A robot's harness rises through the middle of its hollow swivel reducer. A fixed tube has to keep the cables away from the turning parts and the grease. Heights are from the underside of the base's deck.

- The deck has a bore of 80.05 mm with an O-ring in it, and four M6 threads on a 98 mm circle in its underside.
- The reducer's bore above it is 84 mm.
- A rotary shaft seal 80 × 100 × 10 in the turning housing sits at 190 to 200 mm, and its lip runs on the tube at up to 21 rpm. The tube is pushed into the seal from below, unseen.
- The harness needs 65 mm clear, inside a plastic lining 2.5 mm thick at each end.
- The reducer's grease must stay outside the tube.
- Yearly need: 1,500.

The seal and the deck set the outside at 80 mm, which leaves 2 mm all round in the reducer. A bore of 73 mm gives 68 mm inside the linings and a wall of 3.5 mm, enough for a tube that carries only its own cables.

It is turned from C45 tube in one piece with a flange 112 mm across and 7 mm thick, which four M6 screws pull against the deck from below. That leaves only the joint with the deck for grease to pass, and the O-ring closes it.

The tube ends at 205 mm, 5 mm beyond the seal. Its last 7 mm taper to 75.5 mm, so the lip rides up the cone instead of folding over an edge. The top 25 mm are induction-hardened and plunge-ground: C45 takes that hardening, and a track without spiral marks doesn't pump grease past the lip.

The part in CadQuery (millimetres):

```python
"""Cable sleeve."""

import cadquery as cq

CLEARANCE = {3: 3.4, 4: 4.5, 5: 5.5, 6: 6.6, 8: 9, 10: 11, 12: 13.5, 16: 17.5, 20: 22}
BASE_DECK_Z = 102
SLEEVE_D, SLEEVE_BORE, SLEEVE_FLANGE, SLEEVE_CIRCLE, SLEEVE_TOP = 80, 73, 112, 98, 307
SLEEVE_NOSE = 75.5
SLEEVE_CONE = 7

SLEEVE_L = SLEEVE_TOP - BASE_DECK_Z
SLEEVE_LEAD_IN = [(SLEEVE_D / 2, SLEEVE_L - SLEEVE_CONE), (SLEEVE_NOSE / 2, SLEEVE_L)]
SLEEVE_PROFILE = [
    (SLEEVE_FLANGE / 2 - 1, -7),
    (SLEEVE_FLANGE / 2, -7 + 1),
    (SLEEVE_FLANGE / 2, 0),
    (SLEEVE_D / 2, 0),
    *SLEEVE_LEAD_IN,
    (SLEEVE_BORE / 2 + 0.3, SLEEVE_L),
    (SLEEVE_BORE / 2, SLEEVE_L - 0.3),
    (SLEEVE_BORE / 2, -7 + 0.3),
    (SLEEVE_BORE / 2 + 0.3, -7),
]

screw_holes = (
    cq.Workplane("XY", origin=(0, 0, -7))
    .polarArray(SLEEVE_CIRCLE / 2, 45, 360, 4)
    .circle(CLEARANCE[6] / 2)
    .extrude(7 + 1)
)

result = (
    cq.Workplane("XZ")
    .polyline(SLEEVE_PROFILE)
    .close()
    .revolve(360, (0, 0, 0), (0, 1, 0))
    .cut(screw_holes)
)
```
